When power fails, a sprung steel pin drops into the path of a star-shaped wheel on a robot joint's motor shaft. The solenoid that carries the pin can't take side load. Design the part that takes it.

From the pin's axis, with x pointing away from the motor shaft and z up from the housing's machined deck:

- Pin: 4 mm nominal, 3.96 mm actual, sliding along z.
- Star wheel: z = 2.3 to 3.8 mm; its tips sweep out to x = 2 mm.
- Circuit board: underside at z = 10 mm. The heads of the solenoid's two screws, 3.8 mm across, hang below it to z = 8 mm, at x = 0 and y = ±7 mm.
- Deck: free beyond the wheel, from x = 2 to about 9 mm and 8.6 mm to each side; what stands on it may overhang by 1 mm, and near y = 0 by 2 mm outward, where the smaller joint's housing wall stands at x = 11.9 mm. It can be drilled, reamed and tapped M3.
- Blow: about 920 N sideways (along y) for an instant, estimated for a catch at full speed.

The same part serves two sizes of joint. Six per arm, 12,000 a year.

The pin should be held as close to the wheel as possible, so the part reaches over the wheel from a foot beside it. Its underside clears the deck by 4.3 mm, which leaves 0.5 mm above the wheel. The top is at 8.5 mm, 1.5 mm below the board. The eye is therefore 4.2 mm long, and 920 N over 4 × 4.2 mm presses it with 55 MPa on average. But the wheel strikes the pin 3.35 mm below the eye's middle, and that lever raises the pressure at the lower edge to about 320 MPa. The eye is hardened and ground, with 2.2 mm of wall round the pin, which leaves 0.9 mm to the solenoid's screw heads on each side. Only toward the foot's countersink is the wall thinner, down to 0.6 mm at the top.

The foot starts 0.8 mm outside the wheel's tips, and bulges round its screw to x = 10.5 mm, 1.4 mm short of the smaller joint's wall. One countersunk M3 holds it down, but two 3 mm dowels 12 mm apart take the blow. With the pin 5.6 mm from their line each carries about 630 N, or 89 MPa in shear.

The outline is constant but for one step underneath, so it can be pressed and sintered. At 12,000 a year that beats milling. The holes are drilled and reamed afterwards.

The model, in CadQuery:

```python
"""Brake pin guide."""

import cadquery as cq

CLEARANCE = {2: 2.4, 3: 3.4, 4: 4.5, 6: 6.6}
DOWEL = 3
DOWEL_FIT = 0.02
COUNTERSINK = 6.8  # for ISO 10642 M3
STAR_D = 74
BRAKE_R = 35
BRAKE_PIN_D = 4
STAR_ROOM, STAR_GAP = 4.3, 0.8  # what reaches over the star wheel leaves so much room above the deck, and beside its tips
PIN_GUIDE_H = 8.5
PIN_GUIDE_W = 8.4
FOOT_W = 7
FOOT_HOLES = 12
FOOT_HOLES_IN = 0.7
FOOT_R = STAR_D / 2 + STAR_GAP + FOOT_W / 2

PIN_GUIDE_FOOT = FOOT_R - BRAKE_R
PIN_GUIDE_DOWELS = [(PIN_GUIDE_FOOT - FOOT_HOLES_IN, y) for y in (FOOT_HOLES / 2, -FOOT_HOLES / 2)]


def pin_guide_blank():
    """The brake pin runs along Z, and X points away from the joint's axis."""
    arm = (
        cq.Workplane("XY")
        .center(PIN_GUIDE_FOOT / 2, 0)
        .slot2D(PIN_GUIDE_FOOT + PIN_GUIDE_W, PIN_GUIDE_W)
        .extrude(PIN_GUIDE_H)
    )
    foot = (
        cq.Workplane("XY")
        .center(PIN_GUIDE_FOOT, 0)
        .slot2D(FOOT_HOLES + FOOT_W, FOOT_W, 90)
        .extrude(PIN_GUIDE_H)
    )
    room = (
        cq.Workplane("XY")
        .box(2 * PIN_GUIDE_W, 2 * FOOT_HOLES, STAR_ROOM, centered=(False, True, False))
        .translate((PIN_GUIDE_FOOT - FOOT_W / 2 - 2 * PIN_GUIDE_W, 0, 0))
    )
    return (
        arm.union(foot)
        .edges("|Z")
        .edges(cq.selectors.BoxSelector(
            (1, -PIN_GUIDE_W / 2 - 0.01, 0),
            (PIN_GUIDE_FOOT + PIN_GUIDE_W, PIN_GUIDE_W / 2 + 0.01, PIN_GUIDE_H),
        ))
        .fillet(1.5)
        .cut(room)
    )


result = (
    pin_guide_blank()
    .faces(">Z").workplane(origin=(0, 0, 0))
    .cskHole(BRAKE_PIN_D, BRAKE_PIN_D + 2 * 0.3, 90)
    .faces(">Z").workplane(origin=(0, 0, 0))
    .pushPoints(PIN_GUIDE_DOWELS)
    .hole(DOWEL + DOWEL_FIT)
    .faces(">Z").workplane(origin=(0, 0, 0))
    .pushPoints([(PIN_GUIDE_FOOT, 0)])
    .cskHole(CLEARANCE[3], COUNTERSINK, 90)
)
```
